Please design the lower end closure of a 50 mm pneumatic cylinder. Heights are from the cylinder's foot.

The cylinder has a 51 mm seat up to 8.3 mm, then a 30° cone into the 50 mm bore. A DIN 472 51 x 2 circlip carries the closure from below, its upper face at 6.5 mm. The piston's elastic pad, 39.4 to 47 mm in diameter, lands on the closure at 14 mm. A compression spring of 33.5 mm outer diameter stands in the middle; its foot must be 4.5 mm below that landing face, with room to swell.

Inside there are up to 10 bar, and the spring adds up to 136 N. The closure must seal with a 46 x 2 O-ring and go in from below without cutting it. Filtered air, indoors. Quantity: 3,000 a year.

A plain round plug does this job, turned from 6061-T6 bar and anodised. It is 7.5 mm high, to fill the space from circlip to landing face.

At 10 bar the bore's area gives 1,963 N, and the spring brings it to 2.1 kN. The spring's pocket, 35 mm wide and 4.5 mm deep, leaves a 3 mm floor. Even if the whole cap were only a 3 mm disc held at its rim, the air would cause 1.24 × 1 × 25² / 3² = 86 MPa, which 6061-T6 carries easily.

The O-ring groove has a 46.8 mm floor. In the 50 mm bore that leaves 1.6 mm for a 2 mm cord, a squeeze of a fifth. The top edge tapers at 20° over 1 mm to enter the bore.

A rim of 50.92 mm, 1.7 mm high, fills the wider seat and rests on the circlip. It ends just below the cone, which keeps the cap from moving up.

CAD program (build123d, mm):

```python
"""Bottom cap. Its underside is at z = 0, which is 6.5 mm above the cylinder's foot."""

import math
from build123d import *

def tan(angle):
    return math.tan(math.radians(angle))


BORE = 50
EDGE = 0.5  # usual chamfer
LEAD_ANGLE = 20
SPIGOT_PLAY = 0.08
GLAND_DEPTH, GLAND_W = 1.6, 2.7  # squeezes a 2 mm cord by a fifth
GLAND_D = BORE - 2 * GLAND_DEPTH
CAP_SEAT_D = 51
CAP_H, CAP_RIM_H, CAP_FLOOR, CAP_GLAND, CAP_LEAD = 7.5, 1.7, 3, 3, 1
SPRING_POCKET = 35


def half_section(*points):
    """The (radius, z) outline of a turned piece."""
    with BuildSketch(Plane.XZ) as outline:
        with BuildLine():
            Polyline(*points, close=True)
        make_face()
    return outline.sketch


def band(inner_d, outer_d, z, height):
    """The section of a ring or groove."""
    return half_section((inner_d / 2, z), (outer_d / 2, z), (outer_d / 2, z + height), (inner_d / 2, z + height))


def drilled(*steps, mouth=EDGE, point=140):
    """A hole from z = 0 downward: (diameter, depth) steps, a chamfered mouth and the drill's point."""
    (d, depth), points = steps[0], [(0, 0)]
    points += [(d / 2 + mouth, 0), (d / 2, -mouth), (d / 2, -depth)] if mouth else [(d / 2, 0), (d / 2, -depth)]
    for d, deeper in steps[1:]:
        points += [(d / 2, -depth), (d / 2, -deeper)]
        depth = deeper
    with BuildPart() as hole:
        revolve(half_section(*points, (0, -depth - d / 2 / tan(point / 2))), Axis.Z)
    return hole.part


rim, r = (CAP_SEAT_D - SPIGOT_PLAY) / 2, (BORE - SPIGOT_PLAY) / 2
with BuildPart() as cap:
    revolve(half_section((0, 0), (rim - 0.3, 0), (rim, 0.3), (rim, CAP_RIM_H), (r, CAP_RIM_H), (r, CAP_H - CAP_LEAD),
                         (r - CAP_LEAD * tan(LEAD_ANGLE), CAP_H), (0, CAP_H)), Axis.Z)
    revolve(band(GLAND_D, BORE, CAP_GLAND, GLAND_W), Axis.Z, mode=Mode.SUBTRACT)
    with Locations((0, 0, CAP_H)):
        add(drilled((SPRING_POCKET, CAP_H - CAP_FLOOR), point=180), mode=Mode.SUBTRACT)

result = cap.part
```
